A robotic mower needs an outer body that is also its bumper, floating 4 mm forward, 6 back, 5 aside (4 at the tail) and 3 up or down over a chassis whose deck is at z = 160 and whose brim starts at x = -373.5 (origin on the ground under the drive axle, x toward the tail). It joins four rubber sockets of 15 mm at (-285, ±78) and (40, ±104), seated at z = 193; two 10 x 4 magnets at (-338, ±34, 163); 5.5 mm screws at (-298, ±138.5, 141.5), whose 11 mm posts hang in forks of the chassis; and handle screws of 3.9 mm at (147, ±47, 129), either side of a chassis ledge 78 wide. It covers 224 mm tyres at y = ±140 to ±181, lets a console 160 wide through its top, and opens in front for a 40 x 16 dock tongue at z = 118 and 12 mm sensors at y = ±44, z = 128. Carrying loads it with 89 N, outdoors, within 650 x 450 x 280; 20,000 a year.

The body must stay presentable in sun, take knocks and hold many small parts in place, so I mould it in one piece from ASA, coloured through, with a 3.2 mm wall.

- **Outside:** the flanks lean 2 degrees, which frees them from the mould. The rim is 60 mm above the ground and sweeps up under the nose. The fenders hang over the tyres' treads.
- **Top opening:** most of its edge is turned down 3.5 mm by a 2 mm lip, which stiffens the cut-out.
- **Stops:** the magnets' tubes end 3 mm above the deck, and four nose ribs end 6 mm ahead of the brim. They limit the float down and back. The front posts in their forks, and the handle and its bosses at the ledge, limit it forward, aside and up, so the springs don't.
- **Carrying:** a finger scoop in the tail has the handle's bosses below it. Webs tie the front posts to the flanks.
- **Nose:** the dock window is about 57 x 33 mm in the wall, 8.5 mm clear of the tongue all round, so about 1.5 mm remains at full sway, which is 5 mm at the front posts and up to 7 at the nose. The sensors look through 17 mm holes. A slide forms these windows.

The model, in CadQuery:

```python
"""Shell."""

import math
import cadquery as cq

SIDES = (-1, 1)
WALL = 3.2
SHELL_HALF = 199.5
SKIRT_Z = 60
CHIN = [(-470, 83), (-270, SKIRT_Z)]  # the skirt's rim sweeps up under the nose
SKIRT_LEAN = math.tan(math.radians(2))
TAIL_Z = 103
HEM_Z = 45  # the skin runs on below its rim, and is trimmed
STATIONS = [
    ((-228, 239), (-254, 0, 235), (-273, 0, 226), (-377, 0, 186), (-390, 0, 179), (-396, 0, 119), (-408, 0, 106), (-413, 0), 0, 0),
    ((-226, 239), (-254, 15, 235), (-273, 17, 226), (-376, 29, 186), (-389, 30, 179), (-395, 31, 119), (-407, 31, 106), (-412, 31), 0, 0),
    ((-223, 240), (-254, 29, 235), (-273, 33, 226), (-374, 57, 186), (-387, 59, 179), (-393, 61, 119), (-404, 63, 106), (-409, 64), 0, 0),
    ((-220, 240), (-254, 39, 235), (-272, 45, 226), (-371, 81, 186), (-384, 87, 179), (-390, 91, 119), (-397, 94, 106), (-401, 96), 0, 0),
    ((-216, 241), (-252, 47, 235), (-270, 55, 226), (-364, 94, 187), (-376, 106, 179), (-381, 117, 119), (-386, 122, 106), (-390, 125), 1, 0),
    ((-211, 241), (-248, 54, 235), (-265, 64, 226), (-342, 102, 198), (-353, 123, 185), (-357, 141, 118), (-363, 149, 107), (-366, 152), 3, 0),
    ((-205, 242), (-241, 59, 236), (-255, 70, 227), (-312, 108, 211), (-322, 136, 192), (-328, 157, 118), (-333, 170, 106), (-335, 174), 3, 0),
    ((-197, 243), (-229, 63, 237), (-239, 74, 229), (-281, 114, 220), (-288, 145, 199), (-293, 167, 119), (-296, 185, 105), (-297, 189), 3, 0),
    ((-186, 244), (-212, 67, 239), (-219, 79, 231), (-250, 119, 224), (-255, 148, 205), (-258, 171, 120), (-259, 192, 103), (-260, 196), 3, 0),
    ((-172, 245), (-193, 72, 241), (-198, 84, 234), (-221, 121, 226), (-224, 146, 210), (-224, 172, 124), (-222, 197, 102), (-223, 200), 3, 0),
    ((-156, 246), (-173, 77, 243), (-177, 89, 237), (-194, 121, 227), (-196, 140, 217), (-195, 171, 132), (-190, None, 101), (-192, None), 2, 0),
    ((-139, 248), (-152, 82, 245), (-155, 94, 240), (-168, 118, 231), (-170, 135, 223), (-170, 167, 145), (-166, None, 111), (-170, None), 0, 0),
    ((-120, 249), (-130, 87, 247), (-132, 99, 243), None, (-145, 131, 229), (-148, 161, 165), (-144, None, 132), (-154, None), 0, 0),
    ((-99, 251), (-107, 92, 249), (-109, 104, 245), None, (-119, 129, 234), (-125, 153, 190), (-124, None, 163), (-142, None), 0, 0),
    ((-76, 252), (-81, 97, 251), (-83, 108, 247), None, (-90, 128, 239), (-98, 144, 215), (-103, None, 196), (-133, None), 0, 0),
    ((-49, 253), (-52, 102, 252), None, None, (-58, 128, 242), (-64, 139, 231), (-71, None, 220), (-125, None), 0, 0),
    ((-18, 253), (-19, 106, 252), None, None, None, (-25, 138, 241), (-28, None, 233), (-118, None), 0, 2),
    ((18, 253), (18, 109, 252), None, None, None, (16, 138, 242), (16, None, 236), (-111, None), 0, 2),
    ((58, 251), (56, 111, 249), None, None, None, (54, 138, 240), (54, None, 231), (-104, None), 0, 2),
    ((96, 245), (91, 113, 242), None, None, None, (85, 138, 233), (83, None, 221), (-97, None), 0, 0),
    ((126, 232), (117, 113, 229), None, None, None, (106, 137, 220), (103, None, 208), (-90, None), 0, 0),
    ((144, 210), (133, 113, 209), None, None, None, (117, 137, 200), (115, None, 191), (-83, None), 0, 0),
    ((152, 178), (140, 114, 178), None, None, None, (123, 137, 172), (119, None, 166), (-76, None), 0, 0),
    ((157, 138), (144, 115, 136), None, None, None, (127, 138, 131), (121, None, 128), (-68, None), 0, 0),
    ((162, 97), (148, 116, 94), None, None, None, (130, 138, 90), (123, None, 88), (-60, None), 0, 0),
]
CROWNS = (0, 0, 0, 7, 0, -1, 1.5, 0, 0, 1.5, 0)  # swell of each panel, from the spine outward
BONNET_RISE = 2.5  # the middle of the bonnet stands proud, between its two folds
CREASE_R = 2.5
SLICES = 4
ARCH = [(-116, 80), (-110, 112), (-100, 134), (-73, 170), (-29, 201), (17, 212), (65, 200), (90, 180), (104, 156)]
ARCH_END = (116, 151)
OPENING = [(-234, 42, 14), (-150, 65, 500), (30, 89, 900), (200, 90, 0)]
SILL_Z = 188
LIP_H, LIP_T, LIP_END = 3.5, 2, 100  # the opening's edge is turned down
GRIP_X, GRIP_HALF, GRIP_Z = 131, 46, 163  # the finger scoop in the tail
PORT_HALF, PORT_Z, PORT_H = 28, 118, 32  # window for the dock's tongue
EYE_Y, EYE_Z, EYE_D = 44, 128, 16  # windows of the infrared sensors
FLOAT = (-4, 6)
HEAVE = 3
MOUNTS = [(x, s * y) for x, y in ((-285, 78), (40, 104)) for s in SIDES]
MOUNT_SPRING_L = 24
BALL_Z = 11
SOCKET_D = 15
SOCKET_FLANGE = 2
SOCKET_BELOW = 4
HALL_X, HALL_Y = -338, 34  # three-axis sensors under the shell's magnets tell each way of a bump from a lift
BUMP_MAGNETS = [(HALL_X, s * HALL_Y) for s in SIDES]
BUMP_MAGNET_D, BUMP_MAGNET_H = 10, 4
PEG_D, REAR_PEGS = 13.6, [(78, s * 106) for s in SIDES]  # these and the magnets' tubes land on the deck when the shell is pressed down
NOSE_RIBS = [s * y for y in (18, 56) for s in SIDES]  # meet the brim in a head-on bump
TETHER_X, TETHER_Y, TETHER_D, TETHER_PILOT = -298, 138.5, 11, 4.6  # posts of the shell that hang in forks of the chassis, with a washer under each
TETHERS = [(TETHER_X, s * TETHER_Y) for s in SIDES]
HANDLE_SCREWS = [(147, s * 47) for s in SIDES]
TUB = [(-366, 75, 30), (-320, 120, 40), (131, 120, 30)]
TUB_NOSE, TUB_HALF = TUB[0][0], TUB[1][1]
TUB_WALL = 3
SPLIT_Z = 150
DECK_Z = 160
BRIM = 7.5
GROOVE_H = 2.5
LUG_Z = SPLIT_Z - 18
BOSS_D = 8.4
PILOT_D = 3.1


def tan(degrees):
    return math.tan(math.radians(degrees))


def both(half):
    """A symmetric outline, from the corners of its half at +y."""
    return [*half, *((x, -y, r) for x, y, r in reversed(half))]


def oblong(x0, x1, half, r=0):
    return both([(x0, half, r), (x1, half, r)])


def outline(corners, grow=0):
    """The wire through corners (x, y, radius), larger by grow all round."""
    points = [cq.Vector(x, y, 0) for x, y, _ in corners]
    hand = math.copysign(1, sum(a.cross(b).z for a, b in zip(points, points[1:] + points[:1])))
    runs = []
    for before, p, after, (*_, r) in zip(points[-1:] + points, points, points[1:] + points[:1], corners):
        u, v = (p - before).normalized(), (after - p).normalized()
        p = p + (u + v).cross(cq.Vector(0, 0, hand)) * (grow / (1 + u.dot(v)))
        r = r and max(r + grow * math.copysign(1, hand * u.cross(v).z), 0.2)
        half_turn = u.getAngle(v) / 2
        reach = r * math.tan(half_turn)
        runs.append((p - u * reach, p + (v - u).normalized() * (r * (1 / math.cos(half_turn) - 1)), p + v * reach) if r else (p,))
    edges = []
    for run, following in zip(runs, runs[1:] + runs[:1]):
        edges += [cq.Edge.makeThreePointArc(*run)] if len(run) > 1 else []
        edges.append(cq.Edge.makeLine(run[-1], following[0]))
    return cq.Wire.assembleEdges(edges)


def block(corners, z0, z1, grow=0, draft=1):
    """An outline at z0, drawn to z1, toward which it narrows by the draft."""
    near = outline(corners, grow).moved(cq.Location((0, 0, z0)))
    if not draft:
        return cq.Solid.extrudeLinear(near, [], cq.Vector(0, 0, z1 - z0))
    far = outline(corners, grow - abs(z1 - z0) * tan(draft)).moved(cq.Location((0, 0, z1)))
    return cq.Solid.makeLoft([near, far], True)


def post(d, z0, z1, draft=0):
    """A boss or hole of diameter d at z0, narrowing toward z1 by the draft."""
    base, up, h = cq.Vector(0, 0, z0), cq.Vector(0, 0, 1), z1 - z0
    if not draft:
        return cq.Solid.makeCylinder(d / 2, h, base, up)
    return cq.Solid.makeCone(d / 2, d / 2 - h * tan(draft), h, base, up)


def spread(tool, points):
    """Copies of a tool, one at each point (x, y)."""
    return cq.Compound.makeCompound([tool.moved(cq.Location((x, y, 0))) for x, y in points])


SOCKET_Z = DECK_Z + MOUNT_SPRING_L + BALL_Z - SOCKET_BELOW
BRIM_Z = SPLIT_Z - GROOVE_H - TUB_WALL
PEG_Z, TETHER_Z, HANDLE_TOP = DECK_Z + HEAVE, BRIM_Z - HEAVE, LUG_Z - HEAVE


def style_points(station):
    """The control points of one station, with the lines that it leaves open filled in."""
    spine, frame, foot, bonnet, shoulder, valley, crease, hem, *steps = station
    side = lambda y, z: SHELL_HALF - SKIRT_LEAN * (z - SKIRT_Z) if y is None else y
    frame, valley = cq.Vector(frame), cq.Vector(valley)
    shoulder = cq.Vector(shoulder) if shoulder else frame + (valley - frame) * 0.78
    foot = cq.Vector(foot) if foot else frame + (shoulder - frame) * 0.3
    bonnet = cq.Vector(bonnet) if bonnet else foot + (shoulder - foot) * 0.4
    crease = cq.Vector(crease[0], side(*crease[1:]), crease[2])
    ledge = bonnet + (shoulder - bonnet).normalized() * min(6, (shoulder - bonnet).Length * 0.45) - cq.Vector(0, 0, steps[0])
    rib = valley + (crease - valley) * 0.27 + cq.Vector(0, 0, steps[1])
    groove = valley + (crease - valley) * 0.42 - cq.Vector(0, 0, steps[1] / 4)
    return [cq.Vector(spine[0], 0, spine[1]), frame, foot, bonnet, ledge, shoulder, valley, rib, groove, crease, cq.Vector(hem[0], side(hem[1], HEM_Z), HEM_Z)]


def style_net():
    """Faired slices through the stations: each is the corners of its panels, with a crown point between every two."""
    rows = [style_points(s) for s in STATIONS]
    rows = [[cq.Vector(p.x, -p.y, p.z) for p in rows[1]], *rows, [p * 2 - q for p, q in zip(rows[-1], rows[-2])], rows[-1]]
    rows[0][0] = rows[1][0] * 2 - rows[2][0]
    net = []
    for k in range(SLICES * (len(STATIONS) - 1) + 1):
        i, t = k // SLICES, k % SLICES / SLICES
        weights = ((1 - t) ** 3, 3 * t**3 - 6 * t * t + 4, 3 * (t + t * t - t**3) + 1, t**3)
        corners = [sum((p * (w / 6) for p, w in zip(line, weights)), cq.Vector(0, 0, 0)) for line in zip(*rows[i : i + 4])]
        proud = cq.Vector(0, 0, BONNET_RISE * min(max((9.5 - k) / 2, 0), 1))
        corners[3:6] = [p + proud for p in corners[3:6]]
        points = [corners[0]]
        for n, (a, b) in enumerate(zip(corners, corners[1:])):
            middle = (a + b) * 0.5
            if n == 0:
                middle = middle + (cq.Vector(a.x, middle.y, a.z) - middle) * min(k / 32, 1)
            swell = CROWNS[n + 1] * min((b - a).Length / 60, 1) ** 2 * (n != 5)
            points += [middle + cq.Vector(0, 0, swell) + proud * (0.3 * (n == 2)), b]
        net.append(points)
    return net


def skin(depth):
    """The shell's outside as a solid, or the room that lies depth inside it."""
    net, wires = style_net(), []
    hem_end, crease_end = net[-1][-1], net[-1][-3]
    tail_way = (crease_end - hem_end).cross(cq.Vector(0, 1, 0)).normalized()
    toward = lambda a, b: a + (b - a).normalized() * min(CREASE_R, (b - a).Length * 0.6)
    for k, row in enumerate(net):
        before = net[k - 1] if k else [cq.Vector(p.x, -p.y, p.z) for p in net[1]]
        along = [b - a for a, b in zip(before, net[min(k + 1, len(net) - 1)])]
        normals = [(along[n] + along[n + 1]).cross(row[n] - row[n + 1]).normalized() for n in range(len(row) - 1)]
        normals[-2:] = [along[-3].cross(row[-3] - row[-1]).normalized() if k < 40 else cq.Vector(0, -1, -SKIRT_LEAN).normalized()] * 2
        points = [p + (a + b) * (depth / (1 + a.dot(b))) for p, a, b in zip(row, [normals[0], *normals], [*normals, normals[-1]])]
        points = [cq.Vector(p.x, p.y * bool(k and n), HEM_Z if n == len(row) - 1 else p.z) for n, p in enumerate(points)]
        if k == len(net) - 1:
            points[-1] = cq.Vector(hem_end.x, points[-1].y, HEM_Z)
            points = [p - cq.Vector(0, 0, (p - hem_end).dot(tail_way) / tail_way.z) for p in points]
        edges, start = [], points[0]
        for n in range(2, len(points) - 1, 2):
            end, onward = toward(points[n], points[n - 1]), toward(points[n], points[n + 1])
            edges += [cq.Edge.makeBezier([start, points[n - 1], end]), cq.Edge.makeBezier([end, points[n], onward])]
            start = onward
        wires.append(cq.Wire.assembleEdges([*edges, cq.Edge.makeBezier([start, *points[-2:]])]))
    half = [f for f in cq.Solid.makeLoft(wires).Faces() if f.geomType() != "PLANE"]  # without the loft's flat ends
    faces = [*half, *(f.mirror("XZ") for f in half)]
    rim = [e for f in faces for e in f.Edges()]
    across = cq.Edge.makeLine(points[-1], cq.Vector(points[-1].x, -points[-1].y, HEM_Z))
    for origin, way in ((cq.Vector(0, 0, HEM_Z), cq.Vector(0, 0, 1)), (hem_end, tail_way)):
        border = [e for e in rim if all(abs((e.positionAt(t) - origin).dot(way)) < 1e-4 for t in (0, 0.5, 1))]
        faces.append(cq.Face.makeFromWires(cq.Wire.assembleEdges([across, *border]), []))
    return cq.Solid.makeSolid(cq.Shell.makeShell(faces)).fix()


def under_rim():
    """All that lies below the shell's rim: skirt, wheel arches and tail."""
    x, z = ARCH_END
    xz = lambda a, b: cq.Vector(a, 0, b)
    yz = lambda a, b: cq.Vector(x - 6, a, b)

    chin = cq.Edge.makeTangentArc(xz(*CHIN[1]), xz(-1, 0), xz(*CHIN[0]))
    heel = cq.Edge.makeTangentArc(xz(-133, SKIRT_Z), xz(1, 0.25), xz(*ARCH[0]))
    arch = cq.Edge.makeSpline([xz(*p) for p in ARCH], tangents=[heel.tangentAt(1), xz(0.45, -1)])
    hook = cq.Edge.makeTangentArc(xz(*ARCH[-1]), arch.tangentAt(1), xz(x - 5, z))
    tail = [(x - 5, z), (x, z), (x + 2, TAIL_Z), (220, TAIL_Z), (220, 20), (CHIN[0][0], 20), CHIN[0]]
    profile = cq.Wire.assembleEdges([
        cq.Edge.makeLine(xz(*CHIN[1]), xz(-133, SKIRT_Z)),
        heel,
        arch,
        hook,
        *cq.Wire.makePolygon([xz(*p) for p in tail]).Edges(),
        chin,
    ])
    under = cq.Workplane("XZ").newObject([profile]).toPending().extrude(260, both=True)

    # the fenders' rounded lower corners
    corner = [(168, TAIL_Z), (168, 90), (215, 90), (215, TAIL_Z + 24), (196.4, TAIL_Z + 24)]
    profile = cq.Wire.assembleEdges([
        *cq.Wire.makePolygon([yz(*p) for p in corner]).Edges(),
        cq.Edge.makeTangentArc(yz(*corner[0]), cq.Vector(0, 1, 0.06), yz(*corner[-1])),
    ])
    ear = cq.Workplane("YZ").newObject([profile]).toPending().extrude(25)
    under = under.union(ear).union(ear.mirror("XZ"))
    return under.cut(block(oblong(-150, x + 4, TUB_HALF + 5), TAIL_Z, 260, draft=0))  # the arches are in the sides only


def opening_lip(inside):
    band = block(both(OPENING), SILL_Z, 300, LIP_T, -2).intersect(block(oblong(-300, LIP_END, 150), 200, 290, draft=-1))
    return cq.Workplane(obj=band).cut(inside.moved(cq.Location((0, 0, -LIP_H))))


def grip(grow=0):
    """The finger scoop in the tail."""
    sections = [(GRIP_Z, GRIP_X + 24, GRIP_HALF + 6), (SILL_Z - 6, GRIP_X + 2, GRIP_HALF), (SILL_Z + 40, GRIP_X - 2, GRIP_HALF + 4)]
    wires = []
    for z, x, half in sections:
        wire = outline([(x, half, 4), (x + 40, half + 50, 0), (x + 40, -half - 50, 0), (x, -half, 4)], grow)
        wires.append(wire.moved(cq.Location((0, 0, z - grow * (z < SILL_Z) * 0.6))))
    return cq.Solid.makeLoft(wires, True)


def nose_windows():
    """The windows for the dock's tongue and the infrared sensors, widening forward"""
    ahead = lambda y, z: cq.Location(cq.Plane(origin=(-380, y, z), xDir=(0, -1, 0), normal=(-1, 0, 0)))
    windows = cq.Workplane(obj=block(oblong(-PORT_HALF, PORT_HALF, PORT_H / 2, 6), 0, 100, draft=-2).moved(ahead(0, PORT_Z)))
    for s in SIDES:
        windows = windows.union(cq.Workplane(obj=post(EYE_D, 0, 100, -2).moved(ahead(s * EYE_Y, EYE_Z))))
    return windows


def shell_room():
    inside = skin(WALL)
    room = cq.Workplane(obj=inside).cut(grip(WALL)).cut(opening_lip(inside))

    # tubes for the rubber sockets
    z = SOCKET_Z + SOCKET_FLANGE
    tube = post(SOCKET_D + 4, z, 270, -0.6).cut(post(SOCKET_D, z, 270, 0.6))
    room = room.cut(spread(tube, MOUNTS))

    # gusseted tubes for the bump magnets
    seat = PEG_Z + BUMP_MAGNET_H
    peg = post(PEG_D, PEG_Z, 230, -0.6).fuse(block(oblong(-16, 16, 0.65), seat + 6, 230, draft=-0.6))
    peg = peg.cut(post(BUMP_MAGNET_D + 0.2, PEG_Z, seat)).cut(post(BUMP_MAGNET_D - 1, seat, 230, 0.6))
    room = room.cut(spread(peg, BUMP_MAGNETS))

    rear_peg = post(PEG_D - 2, PEG_Z, 260, -0.55).cut(post(PEG_D - 5, PEG_Z, 260, 0.55))
    room = room.cut(spread(rear_peg, REAR_PEGS))

    rib = block(oblong(-420, TUB_NOSE - BRIM - FLOAT[1] - 0.1, 0.7), BRIM_Z, 200, draft=-0.6)
    room = room.cut(spread(rib, [(0, y) for y in NOSE_RIBS]))

    # each is tied to the flank by a web
    tether = post(TETHER_D, TETHER_Z, 215, -0.55).fuse(block(oblong(0, 30, 0.7), TETHER_Z + 1, 215, draft=-0.55))
    tether = tether.cut(post(TETHER_PILOT, TETHER_Z, 215, 0.5))
    places = [cq.Location((x, y, 0), (0, 0, 1), math.copysign(90, y)) for x, y in TETHERS]
    room = room.cut(cq.Compound.makeCompound([tether.moved(place) for place in places]))

    # bosses of the handle, under the finger scoop
    boss = post(BOSS_D - 0.4, HANDLE_TOP, SILL_Z - 8, -0.55).fuse(block(oblong(0, 12, 0.8), HANDLE_TOP + 1, SILL_Z - 8, draft=-0.55))
    boss = boss.cut(post(PILOT_D + 0.1, HANDLE_TOP, SILL_Z - 8, 0.5))
    return room.cut(spread(boss, HANDLE_SCREWS))


def hollowed(body, room):
    """The wall between a body and its room, which stand on the same flat underside."""
    is_sole = lambda f: f.geomType() == "PLANE" and f.Center().z < TAIL_Z
    body_faces, room_faces = body.faces().vals(), room.faces().vals()
    skins = [f for f in body_faces + room_faces if not is_sole(f)]
    room_soles = [f for f in room_faces if is_sole(f)]
    rims = [rim for f in body_faces if is_sole(f) for rim in f.cut(*room_soles).Faces()]
    return cq.Solid.makeSolid(cq.Shell.makeShell(skins + rims)).fix()


shell_body = cq.Workplane(obj=skin(0)).cut(grip())

result = (
    cq.Workplane(obj=hollowed(shell_body, shell_room()))
    .cut(under_rim())
    .cut(block(both(OPENING), SILL_Z, 300, draft=-2))
    .cut(nose_windows())
)
```
